Closing a centrifuge bucket by hand and hanging it from a sprung hanger is this part's job; 1,200 are made a year. Depths run from the pivot bar down the bucket's axis. The hanger's 5.2 mm shank enters from above and ends at 16.1 mm. It leans up to 2 degrees, and a 10 mm washer under its head bears on the part at 4.3 mm. An M2 x 14 pan head screw crosses the shank at 6.5 mm and pulls on its supports with 440 N at speed. The bucket's mouth is at 15.4 mm, with an M19 x 0.75 thread to 18.1 mm, then a 19.1 mm bore down to a land at 19.9 mm. A 16.5 x 1.5 O-ring lies on the land and must hold 1 bar. The tube's 13 mm rim stands up to 17.7 mm. At 50,000 rpm the bar is 26.5 mm from the rotor's axis, in a slot 22.2 mm wide.

The cap's own weight is its main load. In 7075-T6 it is about 7.6 g, centred 39 mm out, so it presses on the bucket with 0.0076 × 0.039 × 2.74 × 10⁷ = 8 kN; steel would nearly triple that. The nose stops on the land and carries this metal to metal, and a relief under the flange keeps the flange off the bucket's mouth.

The nose is 16.7 mm, which squeezes the O-ring 20%, and enters it on a 30 degree lead-in. The hanger's bore is blind, with 0.8 mm of floor above the tube's recess, so the O-ring is the only seal. It widens from 5.3 to 6.8 mm upward to let the hanger lean.

Both walls of the 14.7 mm boss are tapped in line, so the stop screw is held at each end and not as a cantilever. The part is turned from bar, with a straight knurl on the 21.2 mm flange for the fingers.

The model, in FreeCAD:

```python
"""Cap."""

import math
import FreeCAD as App
import Part
from FreeCAD import Vector

NECK_D = 21.2
MOUTH_Z = -15.4
THREAD_D = 19
LAND_Z = -19.9
NOSE_H = 1.8
PLUG_D, PLUG_LEAD, PLUG_SLOPE = 16.7, 0.6, 30  # the nose enters the ring on a lead-in, and squeezes it 20% against the groove's wall
THREAD_Z = LAND_Z + NOSE_H
BOSS_D, CAP_TOP, GRIP_TOP, GRIP_Z, WAIST_D = 14.7, -4.3, -11.3, -13.8, 15.4
KNURLS, KNURL_DEPTH = 80, 0.25
GUIDE_D, GUIDE_Z, CUP_D, CUP_Z = 5.3, -16.4, 13.6, -17.2  # blind bores for the hanger and for the tube's dry rim
FLARE_D, FLARE_Z = 6.8, -13.6  # the guide widens upward, so that the hanger can lean
STOP_D = 2
STOP_Z = -6.5
STOP_X = 7
STOP_CLEAR = 2.2
STOP_SPOT = 4.2
STOP_THREAD_X = STOP_X - 0.8  # the cap is tapped from here on; the screw's run-out lies clear


def tan(degrees):
    return math.tan(math.radians(degrees))


CAP_HEAD = [(BOSS_D / 2, CAP_TOP, 0.5), (BOSS_D / 2, GRIP_TOP, 0.6), (NECK_D / 2, GRIP_TOP, 0.3)]
CAP_WAIST = [(NECK_D / 2, GRIP_Z), (WAIST_D / 2, GRIP_Z), (WAIST_D / 2, MOUTH_Z), (THREAD_D / 2, MOUTH_Z)]
CAP_NOSE = [(THREAD_D / 2, THREAD_Z + 0.5), (THREAD_D / 2 - 0.5, THREAD_Z), (PLUG_D / 2, THREAD_Z),
            (PLUG_D / 2, LAND_Z + PLUG_LEAD, 0.5), (PLUG_D / 2 - PLUG_LEAD * tan(PLUG_SLOPE), LAND_Z, 0.2)]
CUP = [(CUP_D / 2 + 0.1, LAND_Z), (CUP_D / 2, LAND_Z + 0.5), (CUP_D / 2, CUP_Z)]
GUIDE = [(FLARE_D / 2, CAP_TOP), (GUIDE_D / 2, FLARE_Z), (GUIDE_D / 2, GUIDE_Z)]


def outline(corners):
    """Face in the XZ plane; a corner's third number is its fillet radius."""
    points = [Vector(c[0], 0, c[1]) for c in corners]
    edges, ends = [], []
    for i, corner in enumerate(corners):
        point = points[i]
        start = end = point
        if len(corner) == 3:
            radius = corner[2]
            back = (points[i - 1] - point).normalize()
            ahead = (points[(i + 1) % len(points)] - point).normalize()
            half = back.getAngle(ahead) / 2
            start = point + back * (radius / math.tan(half))
            end = point + ahead * (radius / math.tan(half))
            middle = point + (back + ahead).normalize() * (radius / math.sin(half) - radius)
            edges.append(Part.Arc(start, middle, end).toShape())
        ends.append((start, end))
    for (_, a), (b, _) in zip(ends, ends[1:] + ends[:1]):
        edges.append(Part.LineSegment(a, b).toShape())
    return Part.Face(Part.Wire(Part.sortEdges(edges)[0]))


profile = outline(CAP_HEAD + CAP_WAIST + CAP_NOSE + CUP + [(0, CUP_Z), (0, GUIDE_Z)] + GUIDE[::-1])
cap = profile.revolve(Vector(0, 0, 0), Vector(0, 0, 1), 360)

# straight knurl
r = NECK_D / 2
diamond = Part.makePolygon([
    Vector(r + KNURL_DEPTH, 0, GRIP_Z),
    Vector(r, KNURL_DEPTH, GRIP_Z),
    Vector(r - KNURL_DEPTH, 0, GRIP_Z),
    Vector(r, -KNURL_DEPTH, GRIP_Z),
    Vector(r + KNURL_DEPTH, 0, GRIP_Z),
])
groove = Part.Face(diamond).extrude(Vector(0, 0, GRIP_TOP - GRIP_Z))
cap = cap.cut([groove.rotated(Vector(0, 0, 0), Vector(0, 0, 1), 360 * i / KNURLS) for i in range(KNURLS)])

# both walls are tapped in line, and carry the stop screw at speed
x_axis = Vector(1, 0, 0)
cap = cap.cut(Part.makeCylinder(STOP_SPOT / 2, 2, Vector(STOP_X, 0, STOP_Z), x_axis))
cap = cap.cut(Part.makeCylinder(STOP_CLEAR / 2, 2, Vector(STOP_THREAD_X, 0, STOP_Z), x_axis))
cap = cap.cut(Part.makeCylinder(STOP_D / 2, 2 * BOSS_D, Vector(-BOSS_D, 0, STOP_Z), x_axis))

result = cap
Part.show(result)
```
